A spinning nut sticks out below the arm of our robot, and fingers and hoses must be kept off it.

Measure from the flat plate the cover seats on, down from z = 0, on the tool shaft's axis. The nut is 38 mm in diameter, comes through a 50 mm hole in the plate and reaches z = −25. A 36 mm rubber bumper under it ends at z = −28, where a 36 mm collar on the shaft must be able to strike it. Tools on the shaft may begin at z = −38. The nut turns at up to 333 rpm.

M3 threads lie behind the plate at 33.5 mm to either side of the axis, with 3.4 mm holes in front of them. The cover carries no load beyond a knock. It has to come off easily for greasing. We build 800 robots a year with one each.

This is a thin cup that only guards, so I mould it in ABS with a 2 mm wall. It parts at its rim and has 1° of draft, with no undercut, which keeps the mould simple at 800 a year.

The cup is 28 mm deep and ends level with the bumper, so the collar strikes rubber and never the plastic. The floor's hole is 40 mm: 2 mm of air round the bumper, too little for a finger.

The body steps from 28 mm radius near the plate to 25 mm below. Inside, at least 4 mm stays free round the nut.

Two ears, 2 mm thick, reach out to the M3 screws, and their outline runs tangent to the cup. Two screws from below free the cover. The gate sits on the edge of one ear, clear of the seating face.

CAD program (build123d, mm):

```python
"""Nut cover."""

import math
from build123d import *

CLEAR = {3: 3.4, 4: 4.5, 5: 5.5, 6: 6.6, 8: 9}


def both_sides(*points):
    return [(x, side * y) for x, y in points for side in (-1, 1)]


def level(points, z):
    return [(x, y, z) for x, y in points]


def grown(outline, by):
    return [(x, y, r + by) for x, y, r in outline]


def tangents(outline):
    """The straight runs of an outline, from each circle to the next."""
    runs = []
    for (x0, y0, r0), (x1, y1, r1) in zip(outline, outline[1:] + outline[:1]):
        a = math.atan2(y1 - y0, x1 - x0) - math.acos((r0 - r1) / math.hypot(x1 - x0, y1 - y0))
        runs.append(((x0 + r0 * math.cos(a), y0 + r0 * math.sin(a)), (x1 + r1 * math.cos(a), y1 + r1 * math.sin(a))))
    return runs


def face_of(outline):
    if len(outline) == 1:
        x, y, r = outline[0]
        return Face(Wire.make_circle(r, Plane((x, y, 0))))
    runs, edges = tangents(outline), []
    for (start, end), (following, _) in zip(runs, runs[1:] + runs[:1]):
        edges.append(Edge.make_line(start, end))
        if math.dist(end, following) > 1e-6:
            edges.append(Edge.make_tangent_arc(end, Vector(end) - Vector(start), following))
    return Face(Wire(edges))


NUT_COVER_SCREWS = both_sides((0, 33.5))
NUT_COVER_STEPS, NUT_COVER_WALL, NUT_COVER_HOLE, NUT_COVER_EAR = ((28, 10), (25, 28)), 2, 40, 5.5  # steps: radius, depth


def lean(height, draft):
    return height * math.tan(math.radians(draft))


def discs(points, d, z0, z1, mode=Mode.ADD):
    with Locations(*level(points, (z0 + z1) / 2)):
        return Cylinder(d / 2, abs(z1 - z0), mode=mode)


def tapered(outline, z0, z1, draft, at=None, mode=Mode.ADD):
    """A drafted body that has its outline at height `at` (or z0) and narrows upward; with a negative draft it widens."""
    at = z0 if at is None else at
    return loft([Pos(0, 0, z) * face_of(grown(outline, -lean(z - at, draft))) for z in (z0, z1)], ruled=True, mode=mode)


def nut_cover_body(inset):
    """The stepped cup under the arm, or with an inset the room in it."""
    (wide, step), (narrow, depth) = NUT_COVER_STEPS
    with BuildPart() as cup:
        tapered([(0, 0, wide - inset)], inset - step, inset, -1, 0)
        tapered([(0, 0, narrow - inset)], inset - depth, inset - step, -1)
        fillet(cup.edges().group_by(Axis.Z)[0], 0.6 if inset else 1.5)
        if inset:
            tapered([(0, 0, NUT_COVER_HOLE / 2)], -depth - 1, inset - depth, -2, -depth)
        else:
            (x0, y0), (x1, y1) = NUT_COVER_SCREWS
            tapered([(x0, y0, NUT_COVER_EAR), (0, 0, wide + 0.5), (x1, y1, NUT_COVER_EAR), (0, 0, wide + 0.5)], -NUT_COVER_WALL, 0, -1, 0)
            discs(NUT_COVER_SCREWS, CLEAR[3], -NUT_COVER_WALL, 0, Mode.SUBTRACT)
    return cup.part


with BuildPart() as cover:
    add(nut_cover_body(0))
    add(nut_cover_body(NUT_COVER_WALL), mode=Mode.SUBTRACT)

result = cover.part
```
